One gear has to spin a robot's left mop and also raise it when the motor reverses. Heights are from the floor, on the mop's upright axis.

The driving pinion has 18 teeth of module 0.8, unshifted, 26.4 mm away, between 27 and 32.8 mm. A wheel 29.6 mm across, in one piece with the pinion, lies above it up to 35.8 mm. Two ball bearings, 20 mm bore and 4 mm wide, sit at 23 to 27 and 40 to 44 mm; the upper one goes on last, from above. A 16 mm spindle slides through the middle. A 2.5 mm cross pin, 20 mm long, passes through it at 47.25 mm when mopping on a level floor.

Mopping turns anticlockwise from above, with 0.15 N m and 0.45 N m at peak. The spindle must be free to sink 1 mm. In reverse the spindle is held still, and must climb 8 mm within half a turn. A washer lies above at 57.8 mm. The ratio is 48:18. Quantity: 300,000 a year.

The part joins a 48-tooth gear, a bearing sleeve and a lift cam. Acetal suits all three, since the steel pin slides on the cam. The ramps face straight up, so an injection mould opens without slides.

Two ramps, half a turn apart, carry the two ends of the pin. With a lead of 22 mm per turn, 8 mm of lift takes 131 degrees. That leaves room for a lug between the ramps. Going forward, the lugs push the pin round at the ramps' foot, which lies 1 mm low so that the spindle can sink. At 0.45 N m each lug takes about 25 N, some 6 MPa in shear. The lugs end at 57.45 mm, higher than the raised pin and just under the washer.

The bearing seats are 20.06 mm across for a light press fit. Everything above the upper seat stays within 9.9 mm radius, so that bearing passes over the cam. The bore is 16.22 mm near the bottom and widens upward for draft.

The model, in CadQuery:

```python
"""Left mop gear. The last gear with the lift cam: forward it drives the cross pin at the ramps' foot, backward the pin climbs them."""

import math
import cadquery as cq


def polar(radius, angle):
    return radius * math.cos(math.radians(angle)), radius * math.sin(math.radians(angle))


WALL = 2
DRAFT = 0.6
BAY_Z = 21
FLOOR_Z = BAY_Z + WALL
FLOOR_TOP = FLOOR_Z + WALL
COARSE = 0.8
BACKLASH = 0.12
OUTPUT_TEETH = 48
CASE_WALL = 1.6
CASE_DEEP = 13.4
OUTPUT_FROM, OUTPUT_TO = 8.2, 12.8
GRIP = 0.03  # on the radius, where a bearing's ring is pressed into plastic or onto it
MOP_LIFT = 8
MOP_SINK = 1
MOP_LEAD = 22
SPINDLE_D = 16
CROSS_PIN_Z = 47.25
CASE_TOP = FLOOR_TOP + CASE_WALL + CASE_DEEP  # underside of the upper bearing


def turned(*corners):
    """A solid of revolution about an upright axis; corners are (r, z)."""
    return cq.Workplane("XZ").polyline(corners).close().revolve(360, (0, 0), (0, 1))


def teeth(module, count, z):
    """An involute spur gear's outline, with a tooth on +x."""
    pitch, pressure = module * count / 2, math.radians(20)
    base, tip, root = pitch * math.cos(pressure), pitch + module, pitch - module * 1.25
    middle = (root + tip) / 2
    involute = lambda a: math.tan(a) - a
    half = (math.pi * module / 2 - BACKLASH / 2) / (2 * pitch) + involute(pressure)
    angle = lambda r: math.degrees(half - involute(math.acos(min(1, base / r))))
    outline = cq.Workplane("XY", origin=(0, 0, z)).moveTo(*polar(root, -angle(root)))
    for k in range(count):
        a = 360 * k / count
        if k:
            outline = outline.lineTo(*polar(root, a - angle(root)))
        outline = (
            outline.threePointArc(polar(middle, a - angle(middle)), polar(tip, a - angle(tip)))
            .lineTo(*polar(tip, a + angle(tip)))
            .threePointArc(polar(middle, a + angle(middle)), polar(root, a + angle(root)))
        )
    return outline.close()


MOP_TURN, SINK_TURN = 360 * MOP_LIFT / MOP_LEAD, 360 * MOP_SINK / MOP_LEAD

level, top, lug = CROSS_PIN_Z - 1.39, CROSS_PIN_Z + MOP_LIFT + 2.2, 9
foot = level - MOP_SINK

gear = teeth(COARSE, OUTPUT_TEETH, CASE_TOP - OUTPUT_TO).extrude(OUTPUT_TO - OUTPUT_FROM)

face_z, deep = CASE_TOP - OUTPUT_FROM, 2.2
slope = deep * math.tan(math.radians(3))
gear = gear.cut(turned((11, face_z), (15.5, face_z), (15.5 - slope, face_z - deep), (11 + slope, face_z - deep)))

gear = gear.union(turned(
    (0, FLOOR_Z), (9.7, FLOOR_Z), (10 + GRIP, FLOOR_Z + 0.3), (10 + GRIP, FLOOR_Z + 4), (10.9, FLOOR_Z + 4), (10.9, CASE_TOP - OUTPUT_FROM), (10.75, CASE_TOP),
    (10 + GRIP, CASE_TOP), (10 + GRIP, CASE_TOP + 3.6), (9.9, foot - 0.5), (0, foot - 0.5),
))

turns = [-SINK_TURN - lug + k * (SINK_TURN + MOP_TURN + 2.5 * lug) / 8 for k in range(9)]
sections = []
for a in turns:
    low, high = foot - 1.5, level + MOP_LEAD * a / 360
    corners = [(*polar(r, a), z) for r, z in ((7, low), (11, low), (11, high), (7, high))]
    sections.append(cq.Wire.makePolygon([cq.Vector(*c) for c in corners], close=True))
ramp = cq.Workplane(obj=cq.Solid.makeLoft(sections))

stop = (
    cq.Workplane("XY", origin=(0, 0, foot - 0.5))
    .polyline([polar(r, a) for r, a in ((7, MOP_TURN + lug), (11.5, MOP_TURN + lug - 1.8), (11.5, 180 - SINK_TURN - lug + 1.8), (7, 180 - SINK_TURN - lug))])
    .close()
    .extrude(top - foot + 0.5, taper=DRAFT)
)

sleeve = turned((0, foot - 0.5), (9.9, foot - 0.5), (9.7, top), (0, top))
for shape in (ramp, stop):
    trimmed = shape.intersect(sleeve)
    for a in (0, 180):
        gear = gear.union(trimmed.rotate((0, 0, 0), (0, 0, 1), a))

bore = SPINDLE_D / 2 + 0.08 + GRIP
gear = gear.cut(turned((0, FLOOR_Z), (bore + 0.4, FLOOR_Z), (bore, FLOOR_Z + 0.4), (bore, FLOOR_Z + 3), (bore + 0.4, top), (0, top)))

result = gear
```
